Operators of a benchtop glue dispenser turn two 6 mm shafts by finger, one for shot time and one for suction, and the same part must serve both: 8,000 a year, used indoors. The time shaft has 18 knurl teeth, 5.6 mm across the roots and 6 mm across the crests, over its last 11 mm; the suction shaft is plain there, 5.6 mm across, and is fitted from behind through a 6 mm bore. Measured from the front panel's face, the time shaft ends at 22.5 mm and turns through 300° in a bush that stands out 6 mm, while the end of the suction shaft travels from 25.75 to 28 mm in three turns, out of a neck that stands out 7 mm. Turning takes an estimated 0.03 Nm, the time setting is read against a scale engraved round the shaft at 10.5 mm radius, and the part is fitted from the front once the case is closed.

One ABS moulding can do both jobs only if both shafts are knurled. On a plain suction shaft only the tips of the bore's teeth would hold, by at most 0.1 mm at the roof and by nothing from 4 mm below it, and that grip fades as the ABS creeps. So the suction shaft's designer is asked to give its last 11 mm 18 teeth too, 5.6 mm across the roots and 5.9 mm across the crests, which still pass its 6 mm bore, and free of burrs, as the shaft's O-ring slips on over them. The bore's teeth then reach 0.15 mm in between the shaft's at the roof, right down to the roots, and still 0.1 mm at 7 mm below it, so they turn the shaft without any squeeze, which only has to keep the knob from slipping off. Everything inside opens towards the rim, so the mould needs no slides.

The rim is 15 mm across, which leaves 3 mm to the scale, and has a notch 0.8 mm wide. Only 0.25 mm deep and in the knob's own colour, the notch alone is too faint to read from the front. So the setting is marked by a white line 0.8 mm wide, printed on the black front face from the middle to the rounded edge, in line with the notch, which shows how to turn the knob for printing. 

The shaft's end meets the roof 13.5 mm above the rim. That puts the rim 9 mm from the panel on the time shaft, 3 mm clear of the bush. On the suction shaft, screwed fully in, it clears the neck by 5.25 mm.

The splined bore is 5.5 mm across its teeth and 5.95 mm across its grooves at the roof, under the time shaft's 5.6 and 6 mm, so it grips; a knurled suction shaft is gripped at its roots alone. Draft widens it towards the mouth, where a 3 mm cone guides the shaft in. The hub stands free of the skirt, as a solid knob would sink on cooling; skirt and roof are about 1.5 mm thick.

The part in CadQuery (millimetres):

```python
"""Knob. z = 0 is its rim, not the panel's face; z points away from the panel."""

import math
import cadquery as cq

KNOB_D = 15
KNOB_H = 15
KNOB_WALL = 1.5
SHAFT_D = 6
KNURL_TEETH = 18
KNOB_BORE, KNOB_GRIP, KNOB_SEAT = 5.5, 10, 7


def turned(*corners):
    """A half section of (diameter, z) corners, revolved about Z."""
    return (
        cq.Workplane("XZ")
        .polyline([(d / 2, z) for d, z in corners])
        .close()
        .revolve(360, (0, 0, 0), (0, 1, 0))
    )


def splines(root, crest):
    points = []
    for k in range(2 * KNURL_TEETH):
        r = (root, crest)[k % 2] / 2
        a = math.pi * k / KNURL_TEETH
        points.append((r * math.cos(a), r * math.sin(a)))
    return points


roof = KNOB_H - KNOB_WALL
mouth = roof - KNOB_GRIP

knob = (
    turned((0, 0), (KNOB_D, 0), (KNOB_D - 0.1, 3), (KNOB_D - 0.5, 3.2), (KNOB_D - 1, KNOB_H), (0, KNOB_H))
    .edges(">Z")
    .fillet(0.6)
)
knob = knob.cut(turned((0, 0), (12, 0), (11.2, roof - 0.5), (10.2, roof), (0, roof)))
knob = knob.union(turned((0, roof), (SHAFT_D + 2.5, roof), (SHAFT_D + 2.2, mouth), (0, mouth)))

draft = 0.26
bore = (
    cq.Workplane("XY", origin=(0, 0, mouth))
    .polyline(splines(KNOB_BORE + draft, SHAFT_D - 0.05 + draft))
    .close()
    .workplane(offset=KNOB_GRIP)
    .polyline(splines(KNOB_BORE, SHAFT_D - 0.05))
    .close()
    .loft(ruled=True)
)
knob = knob.cut(bore)
knob = knob.cut(
    turned((0, mouth), (SHAFT_D + 0.4, mouth), (KNOB_BORE, roof - KNOB_SEAT), (0, roof - KNOB_SEAT))
)

# index notch; the white line printed on the front face runs from the middle towards it
notch = cq.Workplane("XY", origin=(0, KNOB_D / 2, 0)).rect(0.8, 0.5).extrude(3.2)
result = knob.cut(notch)
```
